A thermostat's copper sensing bulb, 6 mm in diameter and 75 mm long, lies in a slot of a flat aluminium strap 56 mm wide, and its top stands 4.3 mm above the strap. Something must press it into that slot at up to 280 °C for good heat contact, without crushing it, and let it go again for service. Two M4 studs with nuts and 8 mm washers stand on the strap, 19 mm to each side of the bulb's axis at the middle of its length; 1,200 a year are wanted.

A rigid clamp would either crush the hollow bulb or lose its grip, so this is a spring saddle. It is cut from 0.4 mm stainless 301 spring steel, which keeps its spring at this heat better than plain carbon steel, and formed over a mandrel.

The crown sits 3.9 mm above the feet and the bulb's top 4.3 mm, so tightening the nuts deflects the saddle by 0.4 mm. The bulb's diameter changes by only about 0.03 mm between cold and 280 °C (6 × 0.000017 × 260 K), so the pressure hardly varies.

The feet reach 26 mm to each side. About 8 mm of each lies free between washer and leg, and bends as the spring. The saddle is 50 mm long and so presses the bulb over two thirds of its length. Bends of 1.6 mm inside radius, four times the thickness, keep the hard sheet from cracking.

Holes of 4.5 mm drop over the studs, and two nuts free the bulb.

CAD program (FreeCAD, mm):

```python
"""Bulb clip. A spring saddle, which two nuts draw down on the bulb."""

import math

import FreeCAD as App
import Part
from FreeCAD import Vector

PY = Vector(0, 1, 0)
PZ = Vector(0, 0, 1)
CLEAR = {3: 3.4, 4: 4.5, 5: 5.5, 6: 6.6}  # clearance holes
BULB_D = 6
BULB_SLOT = 5.4
BULB_Z = ((BULB_D / 2) ** 2 - (BULB_SLOT / 2) ** 2) ** 0.5  # over the strap
CLIP_T, CLIP_BEND, CLIP_PRELOAD, CLIP_W, CLIP_L, CLIP_PITCH = 0.4, 4, 0.4, 50, 52, 38


def both(half, middle=0):
    return middle - half, middle + half


def outline(points):
    """A polygon in x, z; a third number rounds that corner."""
    corners = [Vector(p[0], 0, p[1]) for p in points]
    arcs, stops = [], []
    for i, corner in enumerate(corners):
        if len(points[i]) < 3:
            arcs.append(None)
            stops.append((corner, corner))
            continue
        radius = points[i][2]
        a = (corners[i - 1] - corner).normalize()
        b = (corners[(i + 1) % len(corners)] - corner).normalize()
        half = a.getAngle(b) / 2
        start = corner + a * (radius / math.tan(half))
        stop = corner + b * (radius / math.tan(half))
        middle = corner + (a + b).normalize() * (radius / math.sin(half) - radius)
        arcs.append(Part.Arc(start, middle, stop).toShape())
        stops.append((start, stop))
    edges = []
    for i, arc in enumerate(arcs):
        edges.append(Part.LineSegment(stops[i - 1][1], stops[i][0]).toShape())
        if arc:
            edges.append(arc)
    return Part.Face(Part.Wire(edges))


def folded(line, t, bend=1):
    """The section of a sheet that lies to the left of a mould line, bent to an inside radius of so many thicknesses."""
    inside, outside = (bend * t,), (bend * t + t,)
    points = [Vector(x, y, 0) for x, y in line]
    ways = [(b - a).normalize() for a, b in zip(points, points[1:])]
    near, far = [], []
    for point, a, b in zip(points, [ways[0], *ways], [*ways, ways[-1]]):
        across = point + Vector(-a.y - b.y, a.x + b.x, 0) * (t / (1 + a.dot(b)))
        radii = ((), ()) if a is b else (outside, inside) if a.cross(b).z > 0 else (inside, outside)
        near.append((point.x, point.y, *radii[0]))
        far.append((across.x, across.y, *radii[1]))
    return outline(near + far[::-1])


r, crown, end = BULB_D / 2, BULB_Z + BULB_D / 2 - CLIP_PRELOAD, CLIP_L / 2
section = folded([(-end, 0), (-r - crown, 0), (-r, crown), (r, crown), (r + crown, 0), (end, 0)], CLIP_T, CLIP_BEND)
part = section.translated(PY * (-CLIP_W / 2)).extrude(PY * CLIP_W)
for x in both(CLIP_PITCH / 2):
    part = part.cut(Part.makeCylinder(CLEAR[4] / 2, CLIP_T, Vector(x, 0, 0), PZ))

result = part
Part.show(result)
```
